An electronics housing on a servo motor is closed by a lid, with a flat plastic frame between the two. One seal lies under the frame and an identical one above it, 12,000 a year in all.

Each lies in a machined groove, 2 mm wide and 1.15 mm deep: the lower one in the housing's top face, the upper one in the lid's underside, where the groove opens downward. The frame closes flat on both, metal to plastic. From the housing's centre, the groove's middle line runs at x ±38 and y ±104. At each corner it steps inward round a lid screw, to x ±29 and y ±94. The outward bends have a 4 mm radius, the inward ones 3.5 mm.

The joint must keep out dust and water jets. The lower casting may run near 100 °C for years, and the seal has to be laid in by hand without falling out of line.

The path decides the form. A plain O-ring would pull straight across the four inward bends and climb out of the groove there. So I mould the loop to the groove's own outline, in one piece without a joint, and in the housing's groove it stays where it is laid. In the lid's groove its shape isn't enough: the cord has 0.5 of play across the width, and can drop out when the lid is turned over. That groove gets a thin film of silicone grease first, which holds the seal until the lid is down.

The section is a round cord of 1.5. In a groove 1.15 deep it is squeezed by 0.35, or 23%, enough for a static face seal. Its section is 1.77 mm² in a groove of 2.30, so it fills 77% and has room to swell when hot. A thicker cord would soon fill the groove and hold the joint open.

The rubber is FKM, because it keeps its spring through years near 100 °C, where cheaper rubbers take a set. It is pressed from a weighed charge. Both places use the same piece, since the outline is symmetrical.

The model, in FreeCAD:

```python
"""Housing seal. A round cord, moulded to the groove's outline.
The housing's centre is at x = 0, y = 146 here, and the cord's middle at z = 0."""

import math
import FreeCAD as App
import Part
from FreeCAD import Vector

RING_CORD = 1.5
BOX_W = 80
BOX_FRONT = 40
BOX_REAR = 252
BOX_MID, BOX_L = (BOX_FRONT + BOX_REAR) / 2, BOX_REAR - BOX_FRONT
RIM = 4
LID_SPOTS = [(x, y) for x in (-34, 34) for y in (BOX_FRONT + 7, BOX_REAR - 7)]


def corner_arcs(points):
    """For each corner (x, y, radius) of a closed outline: where its arc starts, its middle and its end."""
    arcs = []
    for before, point, after in zip([points[-1], *points], points, [*points[1:], points[0]]):
        at, radius = Vector(point[0], point[1], 0), point[2]
        back = (Vector(before[0], before[1], 0) - at).normalize()
        on = (Vector(after[0], after[1], 0) - at).normalize()
        half = back.getAngle(on) / 2
        reach = radius / math.tan(half)
        middle = at + (back + on).normalize() * (radius / math.sin(half) - radius)
        arcs.append((at + back * reach, middle, at + on * reach))
    return arcs


def room_corners(inset):
    """The sealed room's outline, `inset` from the outside of the rim; it passes inside the four lid screws."""
    out, half, length = RIM - inset, BOX_W / 2 - inset, BOX_L / 2 - inset
    x, y = LID_SPOTS[-1][0] - 7 + out, LID_SPOTS[-1][1] - BOX_MID - 7 + out
    quarter = [(half, y, 2 + out), (x, y, 5.5 - out), (x, length, 2 + out)]
    right = [(a, -b, r) for a, b, r in quarter[::-1]] + quarter
    return [(a, b + BOX_MID, r) for a, b, r in right + [(-a, b, r) for a, b, r in right[::-1]]]


arcs = corner_arcs(room_corners(RIM / 2))
cord = RING_CORD

edges = []
for (start, middle, end), (onward, _, _) in zip(arcs, [*arcs[1:], arcs[0]]):
    edges.append(Part.Arc(start, middle, end).toShape())
    edges.append(Part.LineSegment(end, onward).toShape())
path = Part.Wire(edges)

# The path starts at the end of the front side, heading along +x
section = Part.Wire([Part.Circle(arcs[0][0], Vector(1, 0, 0), cord / 2).toShape()])
seal = path.makePipeShell([section], True, False)

result = seal
Part.show(result)
```
